Behind a toy rover's body a slim arm carries its solar panel. This part anchors the arm. Datum: x rearward from the main shaft, y from the centre plane, z from the floor.

The body's two halves close on it from the sides. At the tail, x 36.3, they leave a gap from y −2.1 to 2.1 and z 32.7 to 46.9. Each half has two holes for 2.5 mm pegs, 3.2 deep, at x 33.2, z 35.0 and 44.6. Two wires enter just above z 46.9.

The arm is 5.5 × 4.2 mm and leans back 28 degrees from upright. Its shoulder is at x 48.5, z 45.3, and below that it has a tenon 5.0 × 3.6, 6 long, to be pressed in by hand.

A finger pushes the panel's rear edge, x 80.5, z 75, with 10 N, down or sideways. 60 °C. 100,000 a year.

Pushed sideways, the panel bends this part over its thin direction: 10 N × 44 mm = 440 N·mm at the tail. A web 14 mm high and 2.8 thick has 18 mm³, so it sees 24 MPa, and the twist adds about 10 MPa of shear. Rims of the full 4.2 mm run round the web and fill the gap between the halves.

Pushed down, the panel loads the two rows of pegs as a couple: 473/9.6 = 49 N a row. There is a peg on each side, so each takes 25 N, or 5 MPa.

The socket leans with the arm and is 6.2 mm deep. In the sideways push the tenon wedges against its 1.4 mm walls with about 100 N; that is to be tested. The tenon crushes a ridge in the middle of each side. A rest climbs 9.4 mm up behind the arm and backs it when it bends rearward.

ABS is stiff enough at 60 °C. The mould parts through the middle of the web; a slide along the arm's direction forms the socket.

The model, in CadQuery:

```python
"""Arm foot. A web that two pairs of pegs hold between the body's halves, and a socket and a back rest for the arm, out behind the tail.

Drawn in the arm's own frame: the origin is the panel's tilt axis, at the rover's x 59.3, z 65.6, and z runs up along the arm, which leans back 28 degrees.
"""

from math import cos, radians, sin, tan
import cadquery as cq

DRAFT = 1.0
LONG_DRAFT = 0.6
PEG = 2.5
PEG_LENGTH = 3.0
CRUSH = 0.04
TAIL = 36.3
TILT, LEAN = (59.3, 65.6), 28
ARM_LENGTH, ARM_WIDTH, ARM_HALF = 23.0, 5.5, 2.1
TENON, SOCKET_WALL = (5.0, 3.6, 6.0), 1.4
FOOT_PEGS, FOOT_EYE, FOOT_WEB = [(33.2, 44.6), (33.2, 35.0)], 4.4, 2.8
FOOT_LOW, FOOT_HIGH = FOOT_PEGS[1][1] - FOOT_EYE / 2, FOOT_PEGS[0][1] + FOOT_EYE / 2

# The rover's side view, in the leaning frame of the panel arm.
c, s = cos(radians(LEAN)), sin(radians(LEAN))
ALONG_ARM = cq.Plane(
    origin=(TILT[1] * s - TILT[0] * c, 0, -TILT[0] * s - TILT[1] * c),
    xDir=(c, 0, s),
    normal=(0, -1, 0),
)


def inset(points, by):
    """Counter-clockwise corners, with the sides between them moved in."""
    corners = []
    for before, here, after in zip(points[-1:] + points[:-1], points, points[1:] + points[:1]):
        corner = cq.Vector(here)
        come, go = (corner - cq.Vector(before)).normalized(), (cq.Vector(after) - corner).normalized()
        corner = corner + cq.Vector(-come.y - go.y, come.x + go.x) * (by / (1 + come.dot(go)))
        corners.append((corner.x, corner.y))
    return corners


def drafted(work, points, depth, draft):
    """A polygon drawn out by depth, narrowing by the draft."""
    return (
        work.polyline(points).close()
        .workplane(offset=depth)
        .polyline(inset(points, abs(depth) * tan(radians(draft)))).close()
        .loft(ruled=True)
    )


def lobe(at, d, wall):
    """A round boss, joined to the upright wall at u = wall."""
    r = d / 2 - 0.1
    return (
        cq.Workplane(ALONG_ARM)
        .workplane(offset=-ARM_HALF)
        .moveTo(wall, at[1] - d / 2)
        .lineTo(at[0] - 0.1, at[1] - d / 2)
        .tangentArcPoint((-r, r))
        .lineTo(at[0] - d / 2, at[1] + 0.1)
        .tangentArcPoint((r, r))
        .lineTo(wall, at[1] + d / 2)
        .close()
        .extrude(2 * ARM_HALF)
    )


def crush_socket(points):
    """For a shaft of that outline: free at the corners, with a ridge to crush in the middle of each side."""
    socket = []
    for here, after in zip(points, points[1:] + points[:1]):
        for spot, room in ((cq.Vector(here), 0.06), ((cq.Vector(here) + cq.Vector(after)) * 0.5, -CRUSH / 2)):
            spot = spot + spot.normalized() * room
            socket.append((spot.x, spot.y))
    return socket


floor, across_socket = -ARM_LENGTH - TENON[2] - 0.2, TENON[0] / 2 + SOCKET_WALL
web = [(TAIL + 1, FOOT_LOW), (46.5, 38.2), (45.3, FOOT_HIGH), (TAIL - 1.8, FOOT_HIGH), (TAIL - 1.8, FOOT_LOW)]

foot = cq.Workplane(ALONG_ARM).workplane(offset=-ARM_HALF).polyline(web).close().extrude(2 * ARM_HALF)
pocket = drafted(
    cq.Workplane(ALONG_ARM).workplane(offset=ARM_HALF), inset(web, 1.3), FOOT_WEB / 2 - ARM_HALF, 5
)
foot = foot.cut(pocket).cut(pocket.mirror("XZ"))

housing_low = floor - 1.2
housing = (
    cq.Workplane("XZ", origin=(0, 0, (housing_low - ARM_LENGTH) / 2))
    .sketch()
    .rect(2 * across_socket, -ARM_LENGTH - housing_low)
    .vertices()
    .fillet(0.5)
    .finalize()
    .extrude(TENON[1] / 2 + SOCKET_WALL, taper=DRAFT)
    .mirror("XZ", union=True)
)
foot = foot.union(housing)

for at in FOOT_PEGS:
    foot = foot.union(lobe(at, FOOT_EYE, TAIL - 1.8))

# press pegs with their lead-in
pegs = (
    cq.Workplane(ALONG_ARM)
    .workplane(offset=-ARM_HALF - PEG_LENGTH)
    .pushPoints(FOOT_PEGS)
    .circle(PEG / 2)
    .extrude(2 * (ARM_HALF + PEG_LENGTH))
    .faces("<Y or >Y")
    .edges()
    .chamfer(0.3)
)
foot = foot.union(pegs)

back_rest = (
    cq.Workplane("XZ")
    .workplane(offset=-1.5)
    .polyline([
        (ARM_WIDTH / 2 + 0.05, -ARM_LENGTH - 4),
        (5.1, -ARM_LENGTH - 1),
        (5.1, -14.6),
        (ARM_WIDTH / 2 + 0.05, -13.6),
    ])
    .close()
    .extrude(3)
    .edges(cq.selectors.NearestToPointSelector((5.1, 0, -14.6)))
    .fillet(1)
)
foot = foot.union(back_rest)

u, v = TENON[0] / 2, TENON[1] / 2
socket = drafted(
    cq.Workplane("XY").workplane(offset=-ARM_LENGTH),
    crush_socket([(-u, -v), (u, -v), (u, v), (-u, v)]),
    floor + ARM_LENGTH,
    LONG_DRAFT,
)
foot = foot.cut(socket)

result = foot
```
